Gas and water connections of a helium compressor pass this rear panel, which also carries the tray 410 mm above the base; 1,500 a year. Measuring x from the cabinet's middle, heights from the base and depths from the rear face, it passes (x, height) a free 62 mm gauge (200, 356), an M12 charge valve (152, 312), a free 12.7 mm square charge fitting (152, 365), a clamped M24 coupling (209, 257) and clamped 19.05 mm water connectors (210, 95 and 27). M6 bolts from base and tray sit at x = 110 and 170, 29 deep; M5 screws hold a rear cover at x = 102, heights 20 and 396.5, and a side cover at x = 244, 18.5 deep, heights 60 and 360; an M6 brace stud sits there, height 320, 19 deep; 320 N act sideways on top, a third of 99 kg × 9.81 m/s².

Post and connection plate are one piece here, laser cut and folded from 2 mm DC01 sheet and powder coated. Flanges 40 mm deep at both ends take the pressed-in M6 nuts. A 30 mm flange on the outer side holds the side cover's nuts and the brace's stud, and a 14 mm one stiffens the inner edge. Clamped fittings get little play, 24.5 mm for the M24 coupling and 19.5 mm for the water connectors, so they sit where the hoses expect them. The gauge and the charge fitting are to stand free, so they get a 66 mm hole and a 16 mm square. These two cut the face most: at height 365 a strip 58 mm wide is left beside them. With both ends of the panel held square, that strip alone would bear the sideways load at 320 N × 160 mm / (2 × 58² / 6 mm³) = 46 MPa.

The part in CadQuery (millimetres):

```python
"""Gas panel."""

import cadquery as cq

CLINCH_HOLE = {4: 5.4, 5: 6.4, 6: 8.75, 6.35: 8.75}
M6 = (6, 1)
WIDTH = 495
COVER_Z = 278
COVER_WALL = 3.5
SIDE_Z = 283
SIDE_SCREW_Y, SIDE_SCREW_ZS = 248.5, (SIDE_Z - 150, SIDE_Z + 150)
REAR_SCREWS = [(x, z) for x in (102, -225.5) for z in (93, 469.5)]
CASTOR_H = 70
BASE_T = 3
SHEET = 2
DECK = CASTOR_H + BASE_T
FRAME_X = WIDTH / 2 - COVER_WALL
FRAME_REAR = 267
TRAY_Z = 2 * COVER_Z - DECK
REAR_FLANGE = 40
REAR_BOLT = 29
GAS_PANEL_X = 86
GAS_BOLT_XS = (110, 170)
BRACE_REAR = (FRAME_X, 248, 115)
GAUGE, CHARGE_PORT, CHARGE_VALVE = (200, FRAME_REAR, 429), (152, FRAME_REAR, 438), (152, FRAME_REAR, 385)
RETURN_PORT, WATER_IN, WATER_OUT = (209, FRAME_REAR, 330), (210, FRAME_REAR, 168), (210, FRAME_REAR, 100)
GAUGE_D = 62
ADAPTER_THREAD = (24, 1.5)
WATER_TAIL_THREAD = (19.05, 1.27)
GAUGE_HOLE = GAUGE_D + 4


def round_bends(sheet, direction, t):
    """Round the bends that run along direction; the inside radius is one thickness."""
    sheet = sheet.edges(direction).filter(lambda e: abs(e.Center().y + t) < 1e-4).fillet(t)
    return sheet.edges(direction).filter(lambda e: abs(e.Center().y) < 1e-4).fillet(2 * t)


def post(x0, x1, ends, bolt_xs, bolt_y, left, right):
    """A post about its middle height, its face on y = 0 and its flanges toward -y; both ends take clinch nuts."""
    t = SHEET
    top = COVER_Z - DECK
    # face with the side flanges, short of the end bends
    sides = (
        cq.Workplane("XY", origin=(0, 0, 2 * t - top))
        .polyline([(x0, 0), (x1, 0), (x1, -right), (x1 - t, -right),
                   (x1 - t, -t), (x0 + t, -t), (x0 + t, -left), (x0, -left)])
        .close()
        .extrude(2 * (top - 2 * t))
    )
    # face with the end flanges, short of the side bends
    caps = (
        cq.Workplane("YZ", origin=(x0 + 2 * t, 0, 0))
        .polyline([(0, -top), (0, top), (-ends, top), (-ends, top - t),
                   (-t, top - t), (-t, t - top), (-ends, t - top), (-ends, -top)])
        .close()
        .extrude(x1 - x0 - 4 * t)
    )
    bolts = (
        cq.Workplane("XY", origin=(0, 0, -top))
        .pushPoints([(x, -bolt_y) for x in bolt_xs])
        .circle(CLINCH_HOLE[6] / 2)
        .extrude(TRAY_Z - DECK)
    )
    return round_bends(sides, "|Z", t).union(round_bends(caps, "|X", t)).cut(bolts)


def drill_face(body, places, d):
    """Holes through the face, at places (x, z) with z from the floor."""
    points = [(x, z - COVER_Z) for x, z in places]
    return body.cut(cq.Workplane("XZ").pushPoints(points).circle(d / 2).extrude(SHEET))


def drill_side(body, points, d):
    """Holes through the right flange, at points (y, z) of the post."""
    side = cq.Workplane("YZ", origin=(FRAME_X, 0, 0))
    return body.cut(side.pushPoints(points).circle(d / 2).extrude(-SHEET))


panel = post(GAS_PANEL_X, FRAME_X, REAR_FLANGE, GAS_BOLT_XS, REAR_BOLT, left=14, right=30)
panel = drill_face(panel, REAR_SCREWS[:2], CLINCH_HOLE[5])
panel = drill_side(panel, [(SIDE_SCREW_Y - FRAME_REAR, z - COVER_Z) for z in SIDE_SCREW_ZS], CLINCH_HOLE[5])
panel = drill_side(panel, [(BRACE_REAR[1] - FRAME_REAR, BRACE_REAR[2])], M6[0])
for place, d in (
    (GAUGE, GAUGE_HOLE),
    (CHARGE_VALVE, 12.5),
    (RETURN_PORT, ADAPTER_THREAD[0] + 0.5),
    (WATER_IN, WATER_TAIL_THREAD[0] + 0.45),
    (WATER_OUT, WATER_TAIL_THREAD[0] + 0.45),
):
    panel = drill_face(panel, [(place[0], place[2])], d)
panel = panel.cut(
    cq.Workplane("XZ").center(CHARGE_PORT[0], CHARGE_PORT[2] - COVER_Z).rect(16, 16).extrude(SHEET)
)

result = panel
```
